A screw cap closes a lab tube on either of two faces, and this part makes the seal.

- It sits in the cap's round pocket, 30.3 mm across, and has to stay there when the cap is off. The pocket's entry narrows to 29.7 mm.
- With the cap closed, 0.7 mm is left between the pocket's flat roof and the sealing face.
- The sealing face is either a plastic flange, 23.9 to 29.5 mm across with a 1 mm air groove in it, or the tube's rim, 27.5 to 29.5 mm across. The groove must stay open.
- The cap is closed by hand, several times in a unit's life.
- It may touch protein sample, water, buffer and 70% ethanol, at 4 to 40 °C. No adhesive.

With 0.7 mm left between roof and sealing face, a 1 mm sheet is squeezed by 0.3 mm, or 30%. A solid sheet would need far more force for that than a hand on a cap should give, so the material is foam. Closed-cell polyethylene doesn't soak up sample and stands ethanol.

The part is a plain disc of 30.3 mm, the pocket's own size. It is 0.3 mm a side larger than the entry, so it snaps in and stays without adhesive. One flat disc covers both sealing faces, and it has no right or wrong side to fit.

Discs are cut from strip on a steel-rule die, which suits a soft sheet with no other features. Whether the foam stays out of the 1 mm groove under squeeze has to be tested.

The model, in FreeCAD:

```python
"""Liner."""

import FreeCAD as App
import Part
from FreeCAD import Vector

THREAD_D = 31.5
THREAD_DEPTH = 0.6
LINER_T = 1
LINER_D = THREAD_D - 2 * THREAD_DEPTH  # also its pocket, whose core passes the thread's crests as it unscrews

liner = Part.makeCylinder(LINER_D / 2, LINER_T)

result = liner
Part.show(result)
```
